On top of a pedestrian truck's steering head sits a safety switch. If the truck backs into the person steering it, their body must press the switch. This piece is the large pad that they touch.

- Datum: the axis of the switch's plunger, at the head's flat top.
- The plunger is 14 mm across and stands 13 above the top; it moves down by up to 3.
- The head's top is 94 wide and runs from 15 on one side of the plunger to 33 on the other.
- Thumb levers begin 48 to either side of the axis and must stay free.
- A body may press with 400 N.
- Smooth to the touch, easily seen, light enough not to trip the switch.
- Indoors, 300 a year.

The pad should cover the head yet weigh little, so it is a moulded ABS shell with 3 mm walls, coloured through in red. It is 85 wide, which leaves 5.5 mm to each thumb lever, and 50 deep. The crown is arched and well rounded, so a body meets it softly from any side. The open rim stands 3 above the head for the switch's travel.

A hollow post inside takes the plunger in a socket 14.4 across and 10 deep, where it is glued. Above that the bore narrows, and the plunger's end bears on a ring 0.6 wide: 400 N over about 27 mm² is 15 MPa. The bore runs on up to the roof, because a solid post would leave a deep sink mark in the crown. Even hollow, the post's wall is 3.6 thick at the roof, and a 3 mm roof hides only about 1.8, so a faint ring will show. The mould's crown needs a fine matt grain to mask it.

Walls, post and bores all have draft toward the open side, so the mould needs no slides.

The model, in build123d:

```python
"""Belly button. The origin is on the plunger's axis at the open rim, 3 above the head's top; +y runs to the side where the head reaches 33."""

from functools import cache
from build123d import *

WALL, DRAFT = 3, 2  # of the mouldings
STAND = (Align.CENTER, Align.CENTER, Align.MIN)


def outline(*corners):
    """A closed outline through corners (u, v) or (u, v, radius)."""
    with BuildSketch() as sketch:
        Polygon(*[corner[:2] for corner in corners], align=None)
        for u, v, radius in (corner for corner in corners if len(corner) > 2):
            fillet(sketch.vertices().sort_by_distance((u, v, 0))[0], radius)
    return sketch.sketch


def frame(u0, u1, v0, v1, radius=0):
    """A rectangle between its edges."""
    return outline(*[(u, v, radius) if radius else (u, v) for u, v in ((u0, v0), (u1, v0), (u1, v1), (u0, v1))])


def button_form(wall):
    with BuildPart() as form:
        with BuildSketch(Plane.YZ):
            add(outline((wall - 15, 0), (35 - wall, 0), (34 - wall, 22 - 0.6 * wall, 8 - wall), (9, 35 - 1.05 * wall, 22 - wall), (wall - 14, 28 - 0.75 * wall, 12 - wall)))
        extrude(amount=43, both=True)
        extrude(frame(wall - 42.5, 42.5 - wall, -20, 40), 40, taper=DRAFT, mode=Mode.INTERSECT)
        fillet([edge for face in form.faces().filter_by(lambda face: abs(face.normal_at().X) > 0.9) for edge in face.edges() if edge.center().Z > 1], 6 - wall)
    return form.part


@cache
def make_belly_button():
    with BuildPart() as button:
        add(button_form(0))
        with BuildPart(mode=Mode.SUBTRACT):
            add(button_form(WALL))
            Cone(9.2, 9.8, 35, align=STAND, mode=Mode.SUBTRACT)
        Cone(7.2, 7.1, 10, align=STAND, mode=Mode.SUBTRACT)  # socket for the switch's plunger
        with BuildPart(mode=Mode.SUBTRACT):
            Cone(6.5, 6, 35, align=STAND)
            add(button_form(WALL), mode=Mode.INTERSECT)
    return button.part


result = make_belly_button()
```
